If a robot arm overruns, something soft has to catch it before metal does. Design that bumper; we need sixty a year.

It sits on a fixed steel sleeve 14.8 mm across, between a shoulder and the 18 mm flange of a bolt, which are 20.5 mm apart. The arm's flat side swings in across the sleeve and bears on nearly the bumper's full length. At the end of normal travel that flat is 20.7 mm from the sleeve's axis, and must not touch yet.

An ordinary overrun brings 5 to 10 J, the worst 14 J. The arm must not reach the bolt's flange. Dry, room temperature, above food, and replaceable on site.

The energy has to go into a short, thick piece of something tough, so I take polyurethane of 85 Shore A. It comes as rod: drill it, part it off, done. A mould isn't worth having for sixty plain rings.

Diameter is 40 mm. That leaves 0.7 mm to the arm at the end of normal travel, so it never rubs, and 11 mm of crush before the arm would meet the bolt's flange at 9 mm radius. I estimate that 14 J crushes it by 8.8 mm, a mean force of 14 / 0.0088 = 1,600 N; a drop test should confirm it.

The bore is 15 mm, an easy slide over the sleeve. Length is 20 mm in a space of 20.5, so the bolt clamps the steel and not the rubber. Being round and loose, the ring can be turned to a fresh side when one side takes a set.

The part in CadQuery (millimetres):

```python
"""Arm stop."""

import cadquery as cq

STOP_D = 40
BUFFER_L = 20
BUFFER_BORE = 15

result = cq.Workplane("XY").circle(STOP_D / 2).circle(BUFFER_BORE / 2).extrude(BUFFER_L)
```
